A robot carries two grippers at once, and this piece holds them apart. Datum: the tool changer's face, z away from the robot, y along the piece.

The changer offers four M5 threads on a 46 mm circle at 0°, 90° and so on, a 20 mm spigot 4 mm high, and a 5 mm pin at y 34. Two air tubes and two signal leads come out of the spigot and must reach both grippers. The grippers sit at y ±218 on z 44. Each is 30 × 52 mm and has two M5 threads 28 mm apart and two 4 mm pins 44 mm apart, all along y; its screws come from behind.

Each end carries 26 N at 2 g. The whole must pass a door, so stay under 540 mm. Low mass counts. Dry dust, 1,200 a year, tooling about €6,000.

The load is small: 26 N × 0.218 m = 5.7 N m at the middle. What matters is low mass, true faces and a way for the lines. A shell open toward the grippers gives all three. It is sand cast in A356, which keeps the tooling low and needs no core: the inside narrows toward the back, so the mould's own sand shapes it.

- Walls are 4.5 mm, about as thin as this casting runs well.
- Its open side is 86 mm wide in the middle and 44 mm at the ends, 492 mm long in all.
- The back wall is 8 mm thick, with 6 mm left under the changer's screw heads. The 20 mm pilot goes through it, so the lines come out inside and run along the open front.
- The ends are solid, to give the grippers flat seats. Their screws are sunk from behind, with 12 mm of metal under the heads. These lumps need risers to stay sound.

The model, in CadQuery:

```python
"""Tool beam. Here z = 0 is the robot's flange, 28 mm behind the brief's datum: the changer's face is at z = 28, and the grippers' seats are at z = 72."""

import math
import cadquery as cq

STOCK = 2  # machining stock on the castings
BOND = 0.02  # a bonded pin's hole is reamed so much over
CLEAR = {3: 3.4, 4: 4.5, 5: 5.5, 6: 6.6}  # ISO 273 medium clearance holes
CENTRE = [(0, 0)]


def polar(radius, angle):
    return radius * math.cos(math.radians(angle)), radius * math.sin(math.radians(angle))


def circle_of(pcd, count, start=0):
    return [polar(pcd / 2, start + 360 * k / count) for k in range(count)]


def inset(outline, by):
    return [(x, y, r - by) for x, y, r in outline]


def about(centre, points):
    return [(centre[0] + x, centre[1] + y) for x, y in points]


MASTER, TOOL_PLATE, CHANGER_SPIGOT = (78, 16), (92, 12), 20  # diameter, height
BEAM_BACK = MASTER[1] + TOOL_PLATE[1]
BEAM_DEPTH, BEAM_END_DEPTH, BEAM_WALL, BEAM_HOLES = 44, 30, 4.5, circle_of(46, 4)
GRIPPER_AT = 218
BEAM_PIN, GRIPPER_PINS = [(0, 34)], [(0, 22), (0, -22)]
BEAM_RIM = [(0, -GRIPPER_AT, 17), (20, -40, 23), (20, 40, 23), (0, GRIPPER_AT, 17), (-20, 40, 23), (-20, -40, 23)]
BEAM_CROWN = [(0, -150, 5), (15, -24, 17), (15, 24, 17), (0, 150, 5), (-15, 24, 17), (-15, -24, 17)]
BEAM_END = [(0, -14, 20), (0, 6, 22)]
GRIPPER_HOLES = [(0, 14), (0, -14)]


def tangents(outline):
    """Start, middle and end of each arc of an outline."""
    ways = [
        math.degrees(math.atan2(y1 - y0, x1 - x0) - math.acos((r0 - r1) / math.hypot(x1 - x0, y1 - y0)))
        for (x0, y0, r0), (x1, y1, r1) in zip(outline, outline[1:] + outline[:1])
    ]
    sweeps = [(ways[k] - ways[k - 1]) % 360 - (360 if r < 0 else 0) for k, (_, _, r) in enumerate(outline)]
    return [
        about((x, y), [polar(r, ways[k - 1] + sweeps[k] * t) for t in (0, 0.5, 1)])
        for k, (x, y, r) in enumerate(outline)
    ]


def wire_of(outline, z):
    arcs = tangents(outline)
    path = cq.Workplane("XY", origin=(0, 0, z)).moveTo(*arcs[0][0])
    for arc, following in zip(arcs, arcs[1:] + arcs[:1]):
        path = path.threePointArc(arc[1], arc[2]).lineTo(*following[0])
    return path.wire().val()


def lofted(rows, ruled=False):
    """A smooth solid through (height, outline) rows."""
    return cq.Workplane(obj=cq.Solid.makeLoft([wire_of(outline, z) for z, outline in rows], ruled))


def block(x0, x1, y0, y1, z0, z1):
    return cq.Workplane("XY", origin=(x0, y0, min(z0, z1))).box(x1 - x0, y1 - y0, abs(z1 - z0), centered=False)


def dome(rim, crown, height, fullness, wall=0, below=0):
    """A dome from z = 0 up; with a wall, the room inside it. It can start `below` the rim, to be cut off there."""
    rows = []
    for angle in (0, 12, 26, 42, 58, 73, 86):
        rise = math.sin(math.radians(angle))
        spread = (1 - rise**fullness) ** (1 / fullness) * (1 - 0.1 * rise)
        outline = [tuple(t + (b - t) * spread for b, t in zip(low, top)) for low, top in zip(inset(rim, wall), crown)]
        rows.append(((height - wall + below) * rise / math.sin(math.radians(86)) - below, outline))
    return lofted(rows)


def bore(d, z0, z1, points=CENTRE):
    return cq.Workplane("XY", origin=(0, 0, z0)).pushPoints(points).circle(d / 2).extrude(z1 - z0)


def ream(d, z0, z1, points):
    """Reamed holes, each with its drilled end and 140 degree point."""
    way = math.copysign(1, z1 - z0)
    drill = round(d - 0.2, 1) / 2
    deeper = z1 + way
    tip = deeper + way * drill * math.tan(math.radians(20))
    hole = (
        cq.Workplane("XZ")
        .polyline([(0, z0), (d / 2, z0), (d / 2, z1), (drill, z1), (drill, deeper), (0, tip)])
        .close()
        .revolve(360, (0, 0, 0), (0, 1, 0))
        .val()
    )
    return cq.Workplane("XY").pushPoints(points).eachpoint(lambda loc: hole.moved(loc))


# The beam is modelled from its gripper face, z = 0, up to the changer's face
skin = dome(BEAM_RIM, BEAM_CROWN, BEAM_DEPTH + STOCK, 3.2, below=STOCK)
for s in (1, -1):
    skin = skin.union(
        lofted(
            [
                (z, [(x, s * (GRIPPER_AT + y), r - by) for x, y, r in BEAM_END])
                for z, by in ((-STOCK, 0), (BEAM_END_DEPTH - 4, 1.5), (BEAM_END_DEPTH, 5))
            ],
            ruled=True,
        )
    )

room = dome(BEAM_RIM, inset(BEAM_CROWN, 1), BEAM_DEPTH - 3.5, 3.2, BEAM_WALL, STOCK + 1)
for s in (1, -1):
    room = room.cut(
        cq.Workplane(
            obj=cq.Solid.makeCone(
                70 / 2, 76 / 2, BEAM_DEPTH + STOCK + 2, pnt=cq.Vector(0, s * (GRIPPER_AT - 2), -STOCK - 2)
            )
        )
    )

ends, pins = (
    [p for s in (1, -1) for p in about((0, s * GRIPPER_AT), points)] for points in (GRIPPER_HOLES, GRIPPER_PINS)
)

beam = skin.cut(room)
for tool in (
    # gripper face
    block(-45, 45, -GRIPPER_AT - 30, GRIPPER_AT + 30, -STOCK - 1, 0),
    # screw seats
    bore(12, BEAM_DEPTH - 16, BEAM_DEPTH - 6, BEAM_HOLES),
    # gripper screw holes
    bore(CLEAR[5], 0, 13, ends),
    # gripper pin holes
    ream(4 + BOND, 0, 6.5, pins),
    # changer face
    block(-45, 45, -GRIPPER_AT, GRIPPER_AT, BEAM_DEPTH + STOCK + 1, BEAM_DEPTH),
    # changer pilot
    bore(CHANGER_SPIGOT, BEAM_DEPTH, BEAM_DEPTH - 9),
    # changer screw holes
    bore(CLEAR[5], BEAM_DEPTH, BEAM_DEPTH - 7, BEAM_HOLES),
    # changer pin hole
    ream(5 + BOND, BEAM_DEPTH, BEAM_DEPTH - 9, BEAM_PIN),
    # gripper screw seats
    bore(10, BEAM_DEPTH, 12, ends),
):
    beam = beam.cut(tool, clean=False)

# Turned over, with the gripper face to the front
result = beam.rotate((0, 0, 0), (0, 1, 0), 180).translate((0, 0, BEAM_BACK + BEAM_DEPTH))
```
